Each piston of a nine-cylinder pump works in a 17 mm iron bore and pushes a bronze slipper through a ball joint. Taking the ball's centre as datum, the bore's mouth lies 25 mm behind it at full reach; fully in, a step in the bore lies 55 mm behind it. The slipper's socket is 12.7 mm across, its rim closes to 11.2 at 3 mm behind the centre, and it swings 17.5° each way. At 250 bar the ball carries 5.7 kN along the piston and 1.8 kN across it; at the 315 bar peak both rise by a quarter. Oil from the cylinder has to reach the slipper, and at 2,600 rpm the piston's inertia pulls on the joint. The pump's 8,000 a year call for 72,000 pistons.

Ball and shank both slide under load, so I turn the piston from 16MnCr5, carburise it and grind both. A 16.97 mm shank leaves 0.03 mm of play, which seals without rings. It ends 54.5 mm behind the ball's centre, about 0.5 short of the step, and at full reach 29 mm of it is still guided.

The ball is 12.64 mm. Behind it the neck narrows to 7.5 mm with a 2 mm radius, so the slipper's rim can swing 17.5° clear of it. This is the weakest section. With the 2.5 mm oil hole, 5.7 kN gives 145 MPa in compression, and 1.8 kN at 6 mm adds about 263 in bending. That makes some 410 MPa, or 515 at peak, which is why the core has to be a strong alloy steel.

An 11 mm hollow, 39.5 deep, takes out about 29 g and leaves a 3 mm wall.

CAD program (CadQuery, mm):

```python
"""Piston."""

import math
import cadquery as cq


def sin(degrees):
    return math.sin(math.radians(degrees))


def cos(degrees):
    return math.cos(math.radians(degrees))


DRILL_POINT = 0.3  # height of a 118 degree point, in diameters
PISTON_D, PISTON_L, PISTON_NECK_D, PISTON_NECK_R = 16.97, 54.5, 7.5, 2
BALL_D, BALL_FLAT, PISTON_HOLLOW, PISTON_OIL_D = 12.64, 6, (11, 39.5), 2.5


def drilled(top, d, depth):
    """The room that a drilling takes."""
    return (
        cq.Workplane("XZ")
        .polyline([
            (0, top + 1),
            (d / 2, top + 1),
            (d / 2, top - depth),
            (0, top - depth - DRILL_POINT * d),
        ])
        .close()
        .revolve(360, (0, 0), (0, 1))
    )


def on_circle(radius, value):
    return math.sqrt(radius ** 2 - value ** 2)


def piston_outline():
    """Ball, hollow neck, 45 degree shoulder and shank."""
    ball, hollow, r = BALL_D / 2, PISTON_NECK_R, PISTON_D / 2
    reach, out = ball + hollow, PISTON_NECK_D / 2 + hollow
    up = on_circle(reach, out)
    foot = (out - hollow * cos(45), up + hollow * sin(45))
    return (
        cq.Workplane("XZ")
        .moveTo(0, -BALL_FLAT)
        .lineTo(on_circle(ball, BALL_FLAT), -BALL_FLAT)
        .threePointArc((ball, 0), (out * ball / reach, up * ball / reach))
        .threePointArc((out - hollow, up), foot)
        .lineTo(r, foot[1] + r - foot[0])
        .lineTo(r, PISTON_L - 0.5)
        .lineTo(r - 0.5, PISTON_L)
        .lineTo(0, PISTON_L)
        .close()
    )


oil_hole = cq.Workplane("XY").circle(PISTON_OIL_D / 2).extrude(PISTON_L, both=True)

piston = (
    piston_outline()
    .revolve(360, (0, 0), (0, 1))
    .cut(drilled(PISTON_L, *PISTON_HOLLOW))
    .cut(oil_hole)
)

result = piston
```
